- Right-hand support of a lifting robot's crankshaft, and of one guide post. Datum: x forward from the wheel axle, z from the floor.
- Stands on a milled seat at z 27.85, x 54 to 301, 40 wide.
- Crankshaft at (225, 145) in a 6305 bearing (62 × 17), up to 5 kN. The left bearing fixes the shaft endwise; this one must not.
- A 20 mm vertical post at x 146.25 slides 60 mm; its lower end comes down to z 54. The left post is already guided both ways, so this one may be held only fore and aft, by a crosswise bronze bush, 33.9 across and 30 long, at z 151.
- A 60 mm square motor passes through at (263.5, 72.6) and must come out sideways.
- Two M8 × 1 sensors watch the crank, 42 mm from the shaft's axis, at −7° and 185° from forward, counted upward.
- A cable bar rests on top at z 175.
- 600 a year.

Bearing and guide share one block, so their distance is bored in one piece. I cut it from 31.75 mm 6061-T6 plate by plasma, then bore, face and tap it. At 600 a year a casting would still need all that machining.

The bearing seat is 62.02 across and 17.5 deep for a 17 mm ring, so the ring can float. A 55 mm lip lies behind it. At 5 kN the seat sees about 5 MPa, which aluminium carries easily.

The guide post passes down a 23 mm hole without touching. Only the bronze bush, in a 34 mm cross bore, holds it. Below, a window 68 wide gives the post's end room down to z 50.

The motor gets a 64 mm square opening, which leaves about 12 mm of metal up to the bearing. Four M6 threads and two dowels in the foot hold the block from below. The sensors screw straight into the boss round the bearing.

The part in build123d (millimetres):

```python
"""Idle bearing block, on the robot's right.

x is forward from the wheel axle, as in the brief, but here y is the height above the floor.
z points outward, to the robot's right; the outer face, toward the crank, is z = 0.
What is drawn only for side > 0 belongs to the left block, the drive block.
"""

import math
from build123d import *

BASE_Z = 22
BASE_T = 6.35
FLOOR = BASE_Z + BASE_T
BUSH_D = 23
LEAD = 0.5
MOTOR_400 = dict(flange=60, spigot=50, circle=70, shaft=14, shaft_l=30, length=135, screw=5, box=0, collar=17, clamp=(4, 10))  # trade sizes of a 60 mm servo motor
STROKE = 60
ARM = 70
BELL_ANGLE = 98
EYE = 19
PIVOT_X = 83
PIVOT_Z = 92
ROD_L = 151
THROW = 31
CRANK_AT = (225, 145)
BEARING_D = 62
BEARING_W = 17
BEARING_LIP = 55
BEARING_SEATS = {1: (BEARING_D - 0.02, BEARING_W), -1: (BEARING_D + 0.02, BEARING_W + 0.5)}  # by side, bore and depth: N7 on the left; on the right G7, and the ring floats
CHEEK_T = 31.75
DOWEL_SEAT = 7.98
BLOCK_DOWEL_DEEP = 11
CHEEK_X, CHEEK_TOE, CHEEK_BOSS, CHEEK_SCREWS, CHEEK_DOWELS = (62, 303), 10, 54, (72, 132, 162, 196), (102, 214)
CHEEK_FOOT = FLOOR - 0.5
LIFT_MODULE = 2
LIFT_TEETH = 60
LIFT_PINION = 22
MESH_ANGLE = -62
LIFT_NOSE = 64
LIFT_CIRCLE = 85
MOTOR_PASS = (MOTOR_400["flange"] + 4, MOTOR_400["flange"] + 4, 9)  # the lift motor comes out through this block and the frame's side plate beyond it
GUIDE_X = PIVOT_X + math.sqrt(ARM**2 - (STROKE / 2) ** 2)  # in line with the front links, so that the chassis flexes without working the guide
GUIDE_Z = (115, 175)
GUIDE_LEDGE = (21, 4)
FLOAT_D = 34
FLOAT_Z = 151
OVERRUN = 6
STOP_DOWEL = (12, 24)
STOP_DOWEL_AT = (42, 40)
STOP_GROOVE = (13, 8)
SWITCH_R = 42
SWITCH_D = 8
SWITCH_EARLY = 2
LIFT_GUARD_SCREWS = [(224, 54), (224, 72)]
LOOM_BAR_X = 169


def polar(radius, angle):
    return radius * math.cos(math.radians(angle)), radius * math.sin(math.radians(angle))


def facing(at, normal, x_dir=None):
    """A place whose z is this normal; its x is level unless it is given."""
    normal = Vector(normal)
    return Plane(at, x_dir or (Vector(0, 0, 1).cross(normal) if abs(normal.Z) < 0.99 else (1, 0, 0)), normal).location


def turned(profile):
    with BuildPart() as part:
        with BuildSketch(Plane.XZ):
            Polygon(*profile, align=None)
        revolve()
    return part.part


PITCH = {3: 0.5, 4: 0.7, 5: 0.8, 6: 1, 8: 1.25, 10: 1.5}  # ISO coarse


def tapped_hole(d, deep):
    """A blind thread from z = 0 downward, with the drill's hole beyond it."""
    core, end = (d - PITCH[d]) / 2, deep + 3 * PITCH[d]
    with BuildPart() as hole:
        with BuildSketch(Plane.XZ):
            Polygon((0, 0), (d / 2, 0), (d / 2, -deep), (core, -deep), (core, -end), (0, -end - 0.6 * core), align=None)
        revolve()
    return hole.part


def reamed_hole(d, deep):
    """A blind seat from z = 0 downward, with the drill's point beyond it."""
    return turned([(0, 0), (d / 2, 0), (d / 2, -deep), (d / 2 - 0.1, -deep), (d / 2 - 0.1, -deep - 0.5), (0, -deep - 0.5 - 0.3 * (d - 0.2))])


def mouths(builder, d):
    """The round edges of this diameter."""
    return builder.edges().filter_by(GeomType.CIRCLE).filter_by(lambda edge: abs(edge.radius - d / 2) < 0.001)


SWING = math.degrees(math.asin(STROKE / 2 / ARM))  # each way from level


def shifted(at, radius, angle):
    return at[0] + polar(radius, angle)[0], at[1] + polar(radius, angle)[1]


def bearing_of(a, b):
    return math.degrees(math.atan2(b[1] - a[1], b[0] - a[0]))


def crank_angle(swing):
    """Where the cranks stand when the bell cranks' arms are at this angle."""
    top = shifted((PIVOT_X, PIVOT_Z), ARM, BELL_ANGLE + swing)
    span = math.dist(top, CRANK_AT)
    return (bearing_of(CRANK_AT, top) - math.degrees(math.acos((span**2 + THROW**2 - ROD_L**2) / (2 * span * THROW)))) % 360


CRANK_DOWN, CRANK_UP = crank_angle(-SWING), crank_angle(SWING)
LIFT_DRIVE_AT = shifted(CRANK_AT, LIFT_MODULE * (LIFT_TEETH + LIFT_PINION) / 2, MESH_ANGLE)
CRANK_COVERS = math.degrees(math.acos((SWITCH_R**2 + THROW**2 - EYE**2) / (2 * SWITCH_R * THROW)))  # half the angle of the crank's eye, at the switches' radius
LIFT_SWITCHES = [shifted(CRANK_AT, SWITCH_R, end + way * (CRANK_COVERS - SWITCH_EARLY)) for end, way in ((CRANK_DOWN, -1), (CRANK_UP, 1))]


def stop_groove():
    """On the drive block's face; its ends stop the cranks."""
    (radius, ahead), sweep = STOP_DOWEL_AT, CRANK_UP - CRANK_DOWN + 2 * OVERRUN - 2 * math.degrees((STOP_GROOVE[0] - STOP_DOWEL[0]) / 2 / STOP_DOWEL_AT[0])
    with BuildSketch() as groove:
        SlotArc(Edge.make_three_point_arc(*(shifted((-CRANK_AT[0], CRANK_AT[1]), radius, 180 - ahead - (CRANK_UP + CRANK_DOWN + k * sweep) / 2) for k in (-1, 0, 1))), STOP_GROOVE[0])
    return groove.sketch


side = -1

at = lambda x, z: (-side * x, z)
on_edge = lambda x, z, way: facing((*at(x, z), -CHEEK_T / 2), (0, way, 0))
(rear, front), (low, high), (seat, seat_deep), sill = CHEEK_X, GUIDE_Z, BEARING_SEATS[side], 50
with BuildPart() as block:
    with BuildSketch() as outline:
        corners = [(rear, CHEEK_FOOT), (front - CHEEK_TOE, CHEEK_FOOT), (front, CHEEK_FOOT + CHEEK_TOE), (front, low), CRANK_AT, (CRANK_AT[0], high), (GUIDE_X - 24, high), (rear, FLOOR + 40)]
        Polygon(*(at(*c) for c in corners[::-side]), align=None)
        with Locations(at(*CRANK_AT)):
            Circle(CHEEK_BOSS)
        fillet([v for v in outline.vertices() if sill < v.Y < high - 1 and len([e for e in outline.edges() if e.geom_type == GeomType.LINE and e.distance_to(v) < 1e-4])], 10)
        with Locations(at(GUIDE_X + 3, sill)):  # the guide post runs down into this window
            RectangleRounded(68, low - GUIDE_LEDGE[1] - sill, 9, align=(Align.CENTER, Align.MIN), mode=Mode.SUBTRACT)
    extrude(amount=-CHEEK_T)
    with Locations(at(*CRANK_AT)):
        CounterBoreHole(BEARING_LIP / 2, seat / 2, seat_deep)
    chamfer(max(mouths(block, seat), key=lambda edge: edge.center().Z), LEAD)
    with Locations(on_edge(GUIDE_X, high, 1)):
        CounterSinkHole(BUSH_D / 2, BUSH_D / 2 + LEAD, high - low + (GUIDE_LEDGE[1] + 1) * (side < 0), 90)
        Hole(GUIDE_LEDGE[0] / 2, high - low + GUIDE_LEDGE[1] + 1)
    add([tapped_hole(6, 13).moved(on_edge(x, CHEEK_FOOT, -1)) for x in CHEEK_SCREWS], mode=Mode.SUBTRACT)
    add([reamed_hole(DOWEL_SEAT, BLOCK_DOWEL_DEEP).moved(on_edge(x, CHEEK_FOOT, -1)) for x in CHEEK_DOWELS], mode=Mode.SUBTRACT)
    add(tapped_hole(5, 10).moved(on_edge(LOOM_BAR_X, high, 1)), mode=Mode.SUBTRACT)
    if side > 0:
        add([tapped_hole(4, 8).moved(Pos(*at(*spot))) for spot in LIFT_GUARD_SCREWS], mode=Mode.SUBTRACT)
        extrude(stop_groove(), amount=-STOP_GROOVE[1], mode=Mode.SUBTRACT)
        with Locations(at(*LIFT_DRIVE_AT)):
            Hole(LIFT_NOSE / 2 + 0.02)
            with PolarLocations(LIFT_CIRCLE / 2, 4, 45):
                CounterBoreHole(3.3, 5.5, CHEEK_T - 12)
    else:
        with BuildSketch(), Locations(at(*LIFT_DRIVE_AT)):
            RectangleRounded(*MOTOR_PASS)
        extrude(amount=-CHEEK_T, mode=Mode.SUBTRACT)
        with Locations(at(GUIDE_X, FLOAT_Z)):
            CounterSinkHole(FLOAT_D / 2, FLOAT_D / 2 + LEAD, counter_sink_angle=90)
        with Locations(*(at(*spot) for spot in LIFT_SWITCHES)):
            Hole(SWITCH_D / 2)  # M8 x 1

result = block.part
```
